A complete transformer, 6.2 t with its oil, is lifted by four points at the upper corners of its tank. Slings hang upright from a lifting frame.

At each corner, measure outward from the long wall's outer face and down from the underside of the tank's rim.

- Offer an eye for a shackle pin of up to 35 mm.
- Assume that two diagonal points take the whole weight: 6200 x 9.81 / 2 = 30.4 kN each.
- Pass the load into the end wall, which is 8 mm steel.
- Keep eye and sling clear of the cover, whose edge is 60 mm out.
- Stay above the radiators' panels. Their tops are 110 mm down, from 74 mm out, and they reach past the end wall.
- Leave the rim's underside free.
- Reach no more than 120 mm inward. At one end of the tank, the conservator's arms are welded to the end wall there, in the 35 mm below the rim.
- Be safe to handle, and resist rust outdoors.
- 800 a year, one design for all corners.

The sling must rise past the cover, so the eye has to stand well out from the corner, and the lug becomes a bracket. I put the eye 115 mm out, 55 mm beyond the cover's edge, and 55 mm below the rim.

A flat 20 mm plate lapped on the end wall keeps an upright pull in its own plane. It overlaps the tank's end by 120 mm, 8 mm on the long wall's edge and 112 mm on the end wall, and is 202 mm deep there, which gives a long weld. At the conservator's end it just touches the arm, which is welded to the same wall.

Farther out it may only be 84 mm deep, to pass 13 mm above the radiators' panels. The highest bending is where it begins to deepen, 52 mm from the eye: 30.4 kN x 52 mm / (20 x 88² / 6) = 61 MPa. At this thickness S355 yields at over five times that. Beside the 36 mm hole, 48 x 20 mm of steel carries 32 MPa.

The inside corner has a 20 mm radius against a stress peak. Plasma cutting suits this thickness. The outline is chamfered 0.5 mm on both faces, for hands and paint, and the plate can be turned over for the opposite corners.

CAD program (FreeCAD, mm):

```python
"""Tank lug. Lapped on an end wall; its eye is on the origin, the tank toward +x and the rim toward +y."""

import FreeCAD as App
import Part
from FreeCAD import Vector

EDGE = 0.5  # chamfer of the outline on both faces
LUG_D, LUG_HOLE, LUG_H, LUG_T = 84, 36, 52, 20
TANK_LUG_OUT = 115
TANK_LUG_LAP = 120
TANK_LUG_DROP = 160


def near(solid, *points):
    """The edges through the plate's thickness at those points of the outline."""
    return [min(solid.Edges, key=lambda e: e.CenterOfMass.distanceToPoint(Vector(*p, 0))) for p in points]


def chamfered(cut_plate):
    """A plate with its outline's edge broken on both faces, for the hand and for the paint."""
    faces = sorted(cut_plate.Faces, key=lambda f: f.CenterOfMass.z)
    return cut_plate.makeChamfer(EDGE, faces[0].OuterWire.Edges + faces[-1].OuterWire.Edges)


heel, r = TANK_LUG_OUT + TANK_LUG_LAP, LUG_D / 2
z = -LUG_T / 2
eye = Part.Arc(Vector(0, r, z), Vector(-r, 0, z), Vector(0, -r, z)).toShape()
outline = Part.makePolygon([
    Vector(0, -r, z),
    Vector(LUG_H, -r, z),
    Vector(TANK_LUG_OUT, -TANK_LUG_DROP, z),
    Vector(heel, -TANK_LUG_DROP, z),
    Vector(heel, r, z),
    Vector(0, r, z),
])
plate = Part.Face(Part.Wire([eye] + outline.Edges)).extrude(Vector(0, 0, LUG_T))
plate = plate.makeFillet(LUG_T, near(plate, (heel, r), (heel, -TANK_LUG_DROP), (LUG_H, -r)))
plate = plate.cut(Part.makeCylinder(LUG_HOLE / 2, LUG_T + 2, Vector(0, 0, z - 1)))

result = chamfered(plate)
Part.show(result)
```
